A steering rod hangs below the arm that it pushes, and something must fill the gap on their common screw.
1. Screw: M10, upright, through a 10.2 mm hole in the arm.
2. Top: the arm's flat underside.
3. Bottom: the flat of a ball joint, 12.9 mm across, 19 mm below the arm. The joint's 28 mm eye starts 1.75 mm lower and must stay free to tilt.
4. Load: up to 920 N sideways at the ball's centre, 26 mm below the arm, in both directions; about 1.7 kN in a rare kerb strike.
5. Wet and dirty; 300 a year.

The sideways load tries to rock the joint on its screw: 920 x 26 = 23.9 N m at the arm. A thin sleeve would leave that to the screw alone, so the spacer has to be wide enough to share it once clamped.

I make it 18 mm outside, 10.2 mm in the bore and 19 mm long. At its chamfered end the bending is about 61 MPa, and some 8 kN of clamping keeps the joint closed. The ball's flat meets only 33 mm² of the lower end, so that clamping presses with about 240 MPa. A kerb strike may open the joint for a moment, which is to be tested. A larger diameter would cut down the tilt of the eye.

It is turned from free-cutting bar, parted off and faced to length. Both ends have 0.5 mm chamfers, so no burr lifts it off the arm. Zinc keeps off rust.

CAD program (OpenSCAD, mm):

```openscad
// Link spacer.

$fn = 96;

ARM_T = 8;
ARM_Z = 150;
CRANK_Z = 127;

// bore, outside, length
LINK_SPACER = [10.2, 18, ARM_Z - ARM_T / 2 - CRANK_Z];

// Half of a turned piece, from [diameter, z].
module half_section(points) {
    polygon([for (p = points) [p[0] / 2, p[1]]]);
}

// The outside of a shaft, its free edges chamfered.
function shaft(d, start, end, edge = 0.5) =
    [[d - 2 * edge, start], [d, start + edge], [d, end - edge], [d - 2 * edge, end]];

// A bore with chamfered mouths, from its end back to its start.
function bored(d, start, end, edge = 0.5) =
    [[d + 2 * edge, end], [d, end - edge], [d, start + edge], [d + 2 * edge, start]];

module sleeve(bore, d, length, edge = 0.5) {
    rotate_extrude()
        half_section(concat(shaft(d, 0, length, edge), bored(bore, 0, length, edge)));
}

sleeve(LINK_SPACER[0], LINK_SPACER[1], LINK_SPACER[2]);
```
